The front half of a robot's plastic body, some 4 kg, hangs on its frame at four points. You have the upper two. Your piece is bonded inside the body and meets the frame.

All from the robot's centre at floor level, front −y. Two steel legs stand up from the frame at x = ±55, each 20 wide and 4 thick, with front face at y = −187 and top edge at z = 792. An M4 screw with a 12 mm washer comes forward through a 6 mm hole in each leg at z = 784, with about 6 mm to enter your piece. The body's inner face at that height lies at about y = −223 in the middle, −216 at x = 55 and −207 at x = 85, and leans back by nearly 0.5 mm for each millimetre of height. The body comes on from the front, and one person must be able to let go of it before the screws are in. A visitor's lean adds 200 N downward. 200 a year.

One face has to fit a doubly curved body and the other two flat steel legs. That is a shape for nylon powder printing in PA12, with no tool to pay for.

The body side is a band 170 wide, 20 high and between 5 and 6 thick, which follows the inner face with 0.2 mm for adhesive. Weight and lean together are 240 N, over 170 × 20 mm: 0.07 MPa of shear on the bond. The legs' front faces stand about 29 mm behind it, and that lever adds 240 × 29 / (170 × 20² / 6) = 0.6 MPa of pull at the band's lower edge, still little for a structural acrylic adhesive.

Two bosses reach back from it to the legs. Each has a mouth that is 26 wide at its opening and narrows to 21.6 over 7.5 mm, so it finds the 20 mm leg although nobody can see it. The mouth is closed at the top and open below. Its roof comes to rest on the leg's top edge. In a plain mouth 6 mm deep, a roof that flared like the sides would rise 2.2 mm to the opening, a slope of 20°, and the weight would push the body forward off the legs; it would take a friction of 0.37 to hold it, and dry nylon on steel may give as little as 0.2. So the roof runs level at z = 792.8 from the floor of the mouth to y = −182.5, and ends there in a lip 3 thick that reaches 2 mm down behind the leg. The body is lifted over the legs and lowered, and the lip stays 0.8 mm clear of the washer.

That holds the top. The half body reaches back past the legs at its sides, so its weight lies behind them and swings its foot forward. The designer of the lower two points is asked for the same level roof and the same lip, 3 thick and 2 deep, on the legs there; without them, someone has to hold the foot until its screws are in.

A 5 mm hole, 10 deep, in the floor of each mouth takes a brass M4 insert, because the screws will be undone for repairs.

The model, in build123d:

```python
"""Chest rib."""

import functools
import math
from build123d import *

ROWS = [(80, 279, 279, 279), (150, 278, 278, 278), (215, 274, 276, 274), (330, 255, 273, 258), (420, 236, 270, 244), (500, 228, 267, 238), (600, 230, 262, 238),
        (700, 234, 252, 241), (780, 233, 231, 238), (850, 213, 188, 216), (900, 166, 141, 172), (935, 101, 85, 106), (953, 0, 0, 0)]
WALL = 3
BOND = 0.2
SHIRT_OUT = WALL + BOND  # how far the outside of the body's front panel lies within the body's outline
SHIRT_IN = SHIRT_OUT + WALL
SKIRT_Z = 25
COLLAR_Z = 890
RIB_HIGH = 20
RIB_IN = 12
RIB_BOSS = 22
RIB_END = 30
RIB_MOUTH = 7.5
RIB_LIP = (3, 2)  # thickness, and how far it reaches down from the mouth's roof
RIB_SEAT = 6
MIC_Z = 930
PLATE_T = 3
BASE_Z, DECK_Z, FLOOR_Z, SHELF_Z, TOP_Z = SKIRT_Z + WALL, 165, 218, 390, 757
BASE_TOP, DECK_TOP, FLOOR_TOP, SHELF_TOP, TOP_TOP = (z + PLATE_T for z in (BASE_Z, DECK_Z, FLOOR_Z, SHELF_Z, TOP_Z))
ANGLE_W = 20
ANGLE_LEG = 32
ANGLE_PLAIN = 24
FRONT_ANGLE_X = 55
REAR_ANGLE_X = 90
UPPER_ANGLE_Y = 187
CLEAR = {3: 3.4, 4: 4.5, 5: 5.5, 6: 6.6}


def facing(point, way):
    return Plane(point, z_dir=way).location


def outline(points):
    """A face through corners (x, y) or (x, y, radius)."""
    marks, edges = [], []
    for a, p, b in zip(points[-1:] + points[:-1], points, points[1:] + points[:1]):
        c, r = Vector(*p[:2]), p[2] if len(p) > 2 else 0
        u, v = (Vector(*a[:2]) - c).normalized(), (Vector(*b[:2]) - c).normalized()
        half = math.radians(u.get_angle(v)) / 2
        marks.append([c + u * (r / math.tan(half)), c + (u + v).normalized() * (r / math.sin(half) - r), c + v * (r / math.tan(half))] if r else [c])
    for m, n in zip(marks, marks[1:] + marks[:1]):
        edges += [Edge.make_three_point_arc(*m)] if len(m) > 1 else []
        edges += [Edge.make_line(m[-1], n[0])] if (m[-1] - n[0]).length > 1e-6 else []
    face = Face(Wire(edges))
    return face if face.normal_at().Z > 0 else -face


def both(half):
    return half + [(-p[0], *p[1:]) for p in half[::-1] if p[0]]


def bosses(places, d, z0, z1, mode=Mode.ADD):
    with Locations(*places), Locations((0, 0, (z0 + z1) / 2)):
        Cylinder(d / 2, abs(z1 - z0), mode=mode)


def holes(places, d, z0=-1, z1=PLATE_T + 1):
    bosses(places, d, z0, z1, Mode.SUBTRACT)


def block(xs, ys, zs, mode=Mode.ADD):
    with Locations([tuple(sum(span) / 2 for span in (xs, ys, zs))]):
        Box(*(abs(b - a) for a, b in (xs, ys, zs)), mode=mode)


@functools.cache
def meridians():
    """The side, front and back outlines, on one parameter from below the hem to the crown."""
    run = [0]
    for a, b in zip(ROWS, ROWS[1:]):
        run.append(run[-1] + math.hypot(b[0] - a[0], b[1] - a[1]))
    return [Edge.make_spline([Vector(r[k], r[0]) for r in ROWS], [Vector(0, run[-1]), Vector(-run[-1] * ROWS[-2][k] / ROWS[-2][1], 0)],
                             parameters=[s / run[-1] for s in run], scale=False).geom_adaptor() for k in (1, 2, 3)]


def skin_point(t, turn):
    side, front, back = (m.Value(t) for m in meridians())
    s = math.sin(turn)
    return Vector(side.X() * math.cos(turn), s * (front.X() + back.X()) / 2 + s * s * (back.X() - front.X()) / 2, side.Y())


def skin_normal(t, turn, e=1e-4):
    return (skin_point(t, turn + e) - skin_point(t, turn - e)).cross(skin_point(t + e, turn) - skin_point(t - e, turn)).normalized()


def collar(t, turn):
    """1 at the back of the body, fading to 0 at the front and at the crown. This piece doesn't use it."""
    shares = [min(max(s, 0), 1) for s in (2 * math.sin(turn) + 0.5, (MIC_Z - skin_point(t, turn).Z) / (MIC_Z - COLLAR_Z))]
    return math.prod(s * s * (3 - 2 * s) for s in shares)


@functools.cache
def skin(inset=0, start=0, eased=0, sections=30, points=24):
    """The whole body as a solid, smaller all round by the inset. The further easing is 0 for this piece."""
    wires = []
    for i in range(sections):
        t = 0.988 * i / (sections - 1)
        ring = [skin_point(t, a) - skin_normal(t, a) * (inset + (eased and eased * collar(t, a))) for a in (math.radians(start) + k * math.tau / points for k in range(points))]
        if i in (0, sections - 1):
            ring = [Vector(p.X, p.Y, ring[0].Z) for p in ring]
        wires.append(Wire([Edge.make_spline(ring, periodic=True, parameters=list(range(points + 1)))]))
    return Solid.make_loft(wires)


PORT_D = 16
FAR = 400


def rib_mouth(x, y, low, top):
    """A boss whose flared mouth finds a steel leg. Its level roof rests on the leg, and a lip behind the leg keeps it there."""
    half, roof = ANGLE_W / 2, top + 0.8
    block((x - half - 5, x + half + 5), (y + RIB_MOUTH, -FAR), (low, top + 5))
    loft([Pos(x, y + out, 0) * (Plane.XZ * outline(both([(half + play, low - 1), (half + play, roof)]))) for out, play in ((0, 0.8), (RIB_MOUTH, 3))], mode=Mode.SUBTRACT)
    block((x - half - 5, x + half + 5), (y + RIB_MOUTH - RIB_LIP[0], y + RIB_MOUTH), (roof - RIB_LIP[1], top + 5))  # the lip


side = -1
y = UPPER_ANGLE_Y
z = TOP_TOP + ANGLE_PLAIN
inset = SHIRT_IN

x = FRONT_ANGLE_X if side < 0 else REAR_ANGLE_X
seats = [facing((hand * x, side * y, z), (0, side, 0)) for hand in (1, -1)]
heights = (z - RIB_HIGH / 2, z + RIB_HIGH / 2)
with BuildPart() as p:
    block((-x - RIB_END, x + RIB_END), (side * 100, side * FAR), heights)
    add(skin(RIB_IN), mode=Mode.SUBTRACT)
    for at in (x, -x):
        if side < 0:
            rib_mouth(at, -y, heights[0], z + ANGLE_LEG - ANGLE_PLAIN)
        else:
            block((at - RIB_BOSS / 2, at + RIB_BOSS / 2), (y, FAR), heights)
    add(skin(inset + BOND), mode=Mode.INTERSECT)
    if side < 0:
        holes(seats, 5, 0, 10)
    else:
        holes(seats, CLEAR[5], 0, RIB_SEAT)
        holes(seats, PORT_D, RIB_SEAT, 60)

result = p.part
```
